If a drive overshoots, the piston of our electric cylinder must meet something soft before it meets metal. Design that ring. One sits in each end cap: 2,000 a year.

The seat is a round recess in the cap, 37 mm across and 2 mm deep, with a groove at its floor 38.6 mm across and 1.1 mm wide. With the floor as datum, the piston's flat face must make first contact at 4 mm. That face reaches out to 40 mm diameter; in one cap its inner edge is at 33.5 mm, with a steel nut face, 31.5 mm across, flush inside it. At the other, a 27 mm hub on the piston passes through the ring. There the recess's floor reaches in to 28 mm; in the first cap it is open to 36 mm, and a ring nut's flat face, 34.6 mm across, backs the ring from 0.1 mm behind the floor.

Contact is rare, at up to 0.35 m/s, but the drive may then push with its full 6,020 N. The ring must go in by hand and not fall out. Grease is present.

The ring has to be elastic, tough and resistant to grease, so I mould it in TPU. It is 4 mm long, which puts its face where contact is wanted, and 37 mm across to fill the recess. The 33 mm bore clears the hub by 3 mm all round, room that the ring needs when it is squeezed.

A bead 38.2 mm across and 1 mm wide snaps into the groove. It is 0.6 mm a side larger than the recess, which soft TPU passes by hand, and its chamfer leads it in. Parting line and gate lie at the bead's rim, away from the contact face.

Full thrust gives 27 MPa on the 220 mm² face, 31 MPa at the nut's end, too much for long. The ring stands only 2 mm out of its recess, and after that much squeeze the cap's metal rim should take over. The hub's end sets the bore for that: TPU changes shape but hardly volume, and recess and groove leave only 1,110 mm³ round the hub. With a 29 mm bore the ring would have 1,710 mm³, carry the whole thrust there and be pinched over the rim. With 33 mm its 940 mm³ fit, and the piston can press it down until it lands on metal. For that I choose a soft grade, about Shore 80 A: a harder one can hold the piston off the rim. Whether it lands, with none of the ring caught over the rim, and how the ring recovers from such a hit, has to be tested.

The model, in build123d:

```python
"""Buffer."""

from build123d import *

LEAD_IN = 0.5
BUFFER_D = 37
BUFFER_BORE = 33  # leaves room round the piston's hub for the squeezed ring
BUFFER_L = 4
BUFFER_BEAD_D = 38.2
BUFFER_BEAD_W = 1


def half_section(*corners):
    """Half of a round piece's section from (diameter, z) corners; a third number is a chamfer, or if negative a radius."""
    with BuildSketch() as section:
        Polygon(*[(d / 2, z) for d, z, *_ in corners], align=None)
        for d, z, *size in corners:
            if size:
                (chamfer if size[0] > 0 else fillet)(section.vertices().sort_by_distance((d / 2, z))[0], abs(size[0]))
    return Plane.XZ * section.sketch


with BuildPart() as buffer:
    revolve(half_section(
        (BUFFER_BORE, 0), (BUFFER_BEAD_D, 0, LEAD_IN), (BUFFER_BEAD_D, BUFFER_BEAD_W), (BUFFER_D, BUFFER_BEAD_W),
        (BUFFER_D, BUFFER_L), (BUFFER_BORE, BUFFER_L)), Axis.Z)

result = buffer.part
```
